- Holds an upright suction pipe at its set height under the chassis plate of a floor cleaning robot.
- Pipe: aluminium, 32 mm outside. It passes through a 33 mm hole in the plate. Datum: the pipe's axis and the plate's underside.
- Plate: 5 mm steel with two M4 threads at x -30, y +13 and -13.
- Load along the pipe: 20 kPa of suction on its 804 mm² makes 16 N, and a rubber lip that slides on the pipe adds drag. Allow 40 N.
- The pipe's height is set at assembly, so the grip must loosen and tighten with a hex key from below.
- Damp air, some splashes.
- 4,000 a year.

The pipe must not creep under 40 N, yet must slide while its height is set. A slit collar does both without marking the tube. I cut it from 8 mm 6061-T6 plate by laser, with the bore 0.5 mm small: a laser holds only about 0.1 mm in such plate, too coarse for a sliding fit. A jig then holds the collar while the bore is milled to size and the holes for the screw across the slit are drilled and tapped.

The bore is 32.04 mm, so the pipe slides in before clamping. A 6 mm slit runs out between two ears, and an M4 screw crosses them 28 mm from the axis. One ear has a clearance hole, the other the thread, 9 mm long, so no nut is needed.

The side toward the two plate screws is broad and stays still. The other side is a band about 6 mm wide at its narrowest, which bends as the screw closes it. With only 500 N in the screw and a friction of 0.15 on two sides, the grip is 150 N, well above the 40 N asked.

The part in build123d (millimetres):

```python
"""Riser clamp. A slit collar under the chassis, which holds a riser (the suction pipe) at its height.
The pipe's axis is z. The collar's lower face lies at z = 0, and the plate's underside at z = 8."""

import math
from build123d import *

SIDES = (1, -1)
LEFT = (1, 0, 0)
RIGHT = (-1, 0, 0)
UP = (0, 0, 1)
CUT = Mode.SUBTRACT
CLEAR = {3: 3.4, 4: 4.5, 5: 5.5, 6: 6.6, 8: 9}
RISER_D = 32


def facing(at, way, across=None):
    """A plane through a point that looks along a direction; its x axis lies level."""
    way = Vector(way).normalized()
    return Plane(at, x_dir=across or (Vector(UP).cross(way) if abs(way.Z) < 0.99 else LEFT), z_dir=way)


def peg(at, way, d, length, draft=0):
    """A round pin or hole from a point along a direction, narrowing by the draft."""
    plane = facing(at, way)
    return Solid.make_cone(d / 2, d / 2 - length * math.tan(math.radians(draft)), length, plane) if draft else Solid.make_cylinder(d / 2, length, plane)


def outline(corners, plane=Plane.XY, closed=True):
    """A wire through corners (u, v) or (u, v, radius)."""
    count, ends, edges = len(corners), [], []
    for k, corner in enumerate(corners):
        here, radius = Vector(*corner[:2]), corner[2] if len(corner) > 2 else 0
        if not radius:
            ends.append((here, None, here))
            continue
        a, b = ((Vector(*corners[(k + i) % count][:2]) - here).normalized() for i in (-1, 1))
        half = math.acos(a.dot(b)) / 2
        ends.append((here + a * radius / math.tan(half), here + (a + b).normalized() * (radius / math.sin(half) - radius), here + b * radius / math.tan(half)))
    for k, (start, middle, end) in enumerate(ends):
        if middle is not None:
            edges.append(Edge.make_three_point_arc(*map(plane.from_local_coords, (start, middle, end))))
        following = ends[(k + 1) % count][0]
        if (closed or k < count - 1) and (following - end).length > 1e-6:
            edges.append(Edge.make_line(*map(plane.from_local_coords, (end, following))))
    return Wire(edges)


CLAMP_HOLES = [(-30, s * 13) for s in SIDES]
CLAMP_T, CLAMP_EAR, CLAMP_PINCH = 8, 12, -28
drilled = True

with BuildPart() as clamp:
    with BuildSketch():
        add(Face(outline([(22, 22, 14), (-38, 22, 5), (-38, -22, 5), (-CLAMP_EAR, -22, 2), (-CLAMP_EAR, -34, 1), (CLAMP_EAR, -34, 1), (CLAMP_EAR, -22, 2), (22, -18, 10)])))
        Circle(RISER_D / 2 + 0.02, mode=CUT)
        Rectangle(6, 40, align=(Align.CENTER, Align.MAX), mode=CUT)
        with Locations(*CLAMP_HOLES):
            Circle(CLEAR[4] / 2, mode=CUT)
    extrude(amount=CLAMP_T)
    if drilled:
        add([peg((0, CLAMP_PINCH, CLAMP_T / 2), way, d, CLAMP_EAR) for way, d in ((RIGHT, CLEAR[4]), (LEFT, 4))], mode=CUT)

result = clamp.part
```
